- One of two opposed pistons that turn a pinion by 90 degrees; 5,000 a year. x runs outward from the pinion's axis along the 40 mm cylinder.
- Pinion: 12 teeth, module 1.25, 20 degrees, shift +0.35; 16.3 mm wide. Stroke 11.8 mm, plus 0.65 mm at each end.
- Cap face at x = 39.
- Open stop: an M6 screw end, 13 mm off the cylinder axis on the rack's side, met at x = 38.2.
- Shut stop: a fixed bolt on the cylinder axis. Its 7 mm shank passes airtight through the piston; its 10 mm head is met at x = 17.4.
- The opposing rack comes out to x = 16.4.
- An acetal shoe with a 3 mm peg backs the rack against the cylinder.
- Rack force 880 N at 7 bar, 1,257 N at 10 bar; the stops take twice that.

Piston and rack in one piece save a joint that would carry the full thrust at every stroke. I die cast them in A380, then turn the grooves and cut the teeth.

The head is 9 mm deep at the rim, for an O-ring groove and a guide band, and cored to a 4 mm crown. A 6.5 mm pad meets the open stop, and a 4 mm rib ties it to the hub, because that load lands 13 mm off centre.

The rack is 22 mm wide, more than the pinion's teeth, and 9.5 mm thick. It blends into the crown with R1.5, and the tooth roots have R0.6 to soften the notch. The shoe's peg hole is in its back, placed so that the shoe stands opposite the pinion at mid-stroke.

The hub is bored 7.2 mm for the bolt. A 9.5 mm groove inside it squeezes a 7 × 1.5 ring by 17% on the sliding shank.

The model, in FreeCAD:

```python
"""Stop piston. Both pistons start from one casting; this one is bored for the stop bolt and its ring.

Here z runs outward along the cylinder's axis, and the rack lies on the -x side.
z = 0 is the crown's inner face, 29.2 mm from the pinion's axis when the piston is on its open stop.
"""

import math
import FreeCAD as App
import Part
from FreeCAD import Vector

GROOVE_W = 2
GROOVE_DEEP = 1.25
STOCK = 0.5  # on the machined faces of castings
BORE = 40
MODULE, TEETH, SHIFT, BACKLASH, PRESSURE = 1.25, 12, 0.35, 0.06, 20
PITCH_R, PITCH = MODULE * TEETH / 2, math.pi * MODULE
RACK_LINE = PITCH_R + MODULE * SHIFT
PISTON_D, PISTON_T, PISTON_X, CROWN_T = 39.6, 9, 29.2, 4
RACK_L, RACK_W, RACK_FRONT, RACK_BACK, RACK_DRAFT, RACK_ROOT_R = 33.2, 22, 6.5, 16, 0.9, 0.6  # the rack ends behind a whole tooth
RACK_EDGE_R, BLEND_R = 3, 1.5  # the rack's own edges; its blend into the crown, and the coring's corners
PISTON_GROOVE, BAND_GROOVE = (35.8, 4.8, 8), (37, 0.9, 4)  # root, from, to
SHOE_AT = 23.3
PEG_D = 3
PEG_L = 2
STOP_Y = 13
STOP_SHANK = 7
STOP_PAD_D = 6.5
STOP_SEAL_Z = 6


def slope(angle):
    return math.tan(math.radians(angle))


def spin(points):
    """Revolves a section of (radius, z) points about Z."""
    section = [Vector(r, 0, z) for r, z in points]
    return Part.Face(Part.makePolygon(section + section[:1])).revolve(Vector(0, 0, 0), Vector(0, 0, 1), 360)


def groove(root, start, end):
    return spin([(root / 2, start), (root, start), (root, end), (root / 2, end)])


def arc(centre, start, end):
    """The shorter arc from start to end."""
    middle = (start + end) * 0.5 - centre
    return Part.Arc(start, centre + middle.normalize() * (start - centre).Length, end).toShape()


def coring(inset, z):
    """The outline of the coring, drawn in by its draft."""
    outer, hub = 15.3 - inset, 7.1 + inset
    pad, rib = STOP_PAD_D / 2 + inset, CROWN_T / 2 + inset  # a pad meets the open stop, and a rib ties it and the rack to the hub
    r = BLEND_R - inset

    # centres of the corner arcs: wall to pad, pad to rib, rib to hub
    wall_x = ((pad + r) ** 2 - (outer - r) ** 2 - STOP_Y ** 2) / (2 * STOP_Y)
    wall_y = math.sqrt((outer - r) ** 2 - wall_x ** 2)
    pad_x = -STOP_Y + math.sqrt((pad + r) ** 2 - (rib + r) ** 2)
    hub_x = -math.sqrt((hub + r) ** 2 - (rib + r) ** 2)

    axis, pad_axis = Vector(0, 0, 0), Vector(-STOP_Y, 0, 0)
    sides = []
    ends = []
    for s in (1, -1):
        c1 = Vector(wall_x, s * wall_y, 0)
        c2 = Vector(pad_x, s * (rib + r), 0)
        c3 = Vector(hub_x, s * (rib + r), 0)
        p1 = axis + c1 * (outer / (outer - r))
        p2 = pad_axis + (c1 - pad_axis) * (pad / (pad + r))
        p3 = pad_axis + (c2 - pad_axis) * (pad / (pad + r))
        p4 = Vector(pad_x, s * rib, 0)
        p5 = Vector(hub_x, s * rib, 0)
        p6 = axis + c3 * (hub / (hub + r))
        sides.append([arc(c1, p1, p2), arc(pad_axis, p2, p3), arc(c2, p3, p4), Part.makeLine(p4, p5), arc(c3, p5, p6)])
        ends.append((p1, p6))

    wall = Part.Arc(ends[1][0], Vector(outer, 0, 0), ends[0][0]).toShape()
    boss = Part.Arc(ends[0][1], Vector(hub, 0, 0), ends[1][1]).toShape()
    outline = Part.Wire([wall] + sides[0] + [boss] + sides[1][::-1])
    outline.translate(Vector(0, 0, z))
    return outline


def rack_outline(inset, z):
    """The outline of the rack, drawn in by its draft."""
    front, back, side = -RACK_FRONT - RACK_EDGE_R, -RACK_BACK + RACK_EDGE_R, RACK_W / 2 - RACK_EDGE_R
    corners = [(front, side, 0), (back, side, 90), (back, -side, 180), (front, -side, 270)]
    arcs = [Part.makeCircle(RACK_EDGE_R - inset, Vector(x, y, z), Vector(0, 0, 1), a, a + 90) for x, y, a in corners]
    edges = []
    for this, following in zip(arcs, arcs[1:] + arcs[:1]):
        edges += [this, Part.makeLine(this.Vertexes[-1].Point, following.Vertexes[0].Point)]
    return Part.Wire(edges)


def piston_casting():
    """The hub stands out to be held in the lathe, and is faced off."""
    rim, hub = PISTON_T + STOCK, PISTON_T + 5.5
    deep = rim - CROWN_T
    core = Part.makeLoft([coring(0, rim), coring(deep * slope(4), CROWN_T)], True, True)
    rack = Part.makeLoft([rack_outline(0, 0), rack_outline(RACK_L * slope(RACK_DRAFT), -RACK_L)], True, True)

    casting = spin([(0, 0), (PISTON_D / 2 + 0.75, 0), (PISTON_D / 2 + 0.4, rim), (7.1, rim), (6.8, hub), (3, hub), (2.4, CROWN_T), (0, CROWN_T)])
    casting = casting.cut(core).removeSplitter()
    casting = casting.makeFillet(1, [e for e in casting.Edges if abs(e.CenterOfMass.z - CROWN_T) < 1e-4])
    casting = casting.fuse(rack).removeSplitter()
    return casting.makeFillet(BLEND_R, [e for e in casting.Edges if abs(e.CenterOfMass.z) < 1e-4 and e.Length < RACK_W])


RACK_GAPS = [k * PITCH - PISTON_X for k in range(-1, 5)]  # one faces the pinion when the valve is open
SHOE = App.Placement(Vector(-RACK_BACK, 0, 0), App.Rotation(Vector(0, 1, 0), -RACK_DRAFT)).multiply(
    App.Placement(Vector(0, 0, -SHOE_AT), App.Rotation(Vector(0, 1, 0), -90)))

top, root = (PITCH / 4 + BACKLASH / 2 + h * MODULE * slope(PRESSURE) for h in (1.5, -1.25))
gap_points = [(1.5 * MODULE, top), (-1.25 * MODULE, root), (-1.25 * MODULE, -root), (1.5 * MODULE, -top), (1.5 * MODULE, top)]
gap = Part.Face(Part.makePolygon([Vector(x - RACK_LINE, -RACK_W, z) for x, z in gap_points])).extrude(Vector(0, 2 * RACK_W, 0))
gap_root = -RACK_LINE - 1.25 * MODULE
gap = gap.makeFillet(RACK_ROOT_R, [e for e in gap.Edges if abs(e.CenterOfMass.x - gap_root) < 1e-4 and e.Length > RACK_W])

STOP_BORE = STOP_SHANK + 0.2
STOP_GROOVE = [(STOP_BORE / 2, STOP_SEAL_Z + GROOVE_W / 2), (STOP_SHANK / 2 + GROOVE_DEEP, STOP_SEAL_Z + GROOVE_W / 2),
               (STOP_SHANK / 2 + GROOVE_DEEP, STOP_SEAL_Z - GROOVE_W / 2), (STOP_BORE / 2, STOP_SEAL_Z - GROOVE_W / 2)]

cuts = [
    spin([(0, PISTON_T), (PISTON_D / 2, PISTON_T), (PISTON_D / 2, 0), (BORE, 0), (BORE, 2 * PISTON_T), (0, 2 * PISTON_T)]),
    groove(*PISTON_GROOVE),
    groove(*BAND_GROOVE),
]
cuts += [gap.translated(Vector(0, 0, z)) for z in RACK_GAPS]
cuts += [
    Part.makeCylinder(PEG_D / 2, PEG_L + 0.3, SHOE.Base, SHOE.Rotation.multVec(Vector(0, 0, -1))),
    Part.makeCylinder(STOP_BORE / 2, PISTON_T),
    spin(STOP_GROOVE),
]

piston = piston_casting()
for tool in cuts:
    piston = piston.cut(tool)

result = piston.removeSplitter()
Part.show(result)
```
